A control cabinet's door closes on a soft gasket, 15 mm wide, that runs round the opening. At the sides it lands on the shell's 2 mm folded edges, which are 800 mm apart; at the top and bottom there is only the edge of a 3 mm end plate, and this piece gives the gasket a landing there. Measured from that plate's inner face, the gasket covers 4 to 19 mm, and presses with about 0.5 N per mm of length. The landing must be level with the side edges, and dust must not get past. Six hundred a year are needed.

The gasket needs a flat face in line with the shell's edges, so I use the shell's own gauge and steel: a 2 mm strip of DC01, laser-cut and welded to the end plate.

It is 799 mm long. A strip of 800 mm would fill the space between the side edges but leave no play. Folding can bring those edges a few tenths of a millimetre closer, and then such a strip wouldn't go in flush. The shorter one leaves 0.5 mm at each end, which the soft gasket bridges. It is 22 mm high, which leaves 3 mm beyond the gasket in case that is stuck on a little high. More height would only narrow the cabinet's opening.

A folded flange would be stiffer but isn't needed: 0.5 N/mm at no more than 19 mm from the weld gives about 14 MPa in the strip. It is powder-coated together with the cabinet, but powder doesn't bridge a gap of 0.5 mm, and the first 4 mm of each end gap lie outside the gasket and would let dust straight into the cabinet. So after coating, a bead of sealant is run along the strip's inner side, at the end plate and up both ends.

CAD program (build123d, mm):

```python
"""Cabinet sill. With the shell's returns, the two sills make a frame for the door's gasket."""

from build123d import *

X, Y, Z = Vector(1, 0, 0), Vector(0, 1, 0), Vector(0, 0, 1)


def onward(start, size):
    return (start, start + size)


def mid(span):
    return (span[0] + span[1]) / 2


def size(span):
    return span[1] - span[0]


def inset(span, by):
    return (span[0] + by, span[1] - by)


REAR = 950
SHEET = 2
CABINET_X = (100, REAR)
CABINET_Y = (22, 422)
SKETCH_PLANE = {"x": Plane.YZ, "y": Plane.XZ, "z": Plane.XY}


def lengthen(sketch, along, span, mode=Mode.ADD):
    """Extrudes a sketch drawn in (y, z), (x, z) or (x, y) over a span of the third axis."""
    way = {"x": X, "y": Y, "z": Z}[along]
    extrude(Pos(way * span[0]) * (SKETCH_PLANE[along] * sketch), amount=size(span), dir=way, mode=mode)


def oblong(u, v, r=0):
    with BuildSketch() as sketch:
        with Locations((mid(u), mid(v))):
            RectangleRounded(size(u), size(v), r) if r else Rectangle(size(u), size(v))
    return sketch.sketch


def block(x, y, z, r=0, along="z", mode=Mode.ADD):
    """A box over a span of each axis; r rounds the edges that run along one of them."""
    u, v, span = {"x": (y, z, x), "y": (x, z, y), "z": (x, y, z)}[along]
    lengthen(oblong(u, v, r), along, span, mode)


CABINET_RETURN = 25
SILL_H = 22

with BuildPart() as part:
    # 0.5 of play at each end, since folding can bring the returns closer.
    # After coating, sealant closes its inner side at the end plate and up both ends
    block(inset(CABINET_X, CABINET_RETURN + 0.5), onward(CABINET_Y[0], SHEET), (0, SILL_H))

result = part.part
```
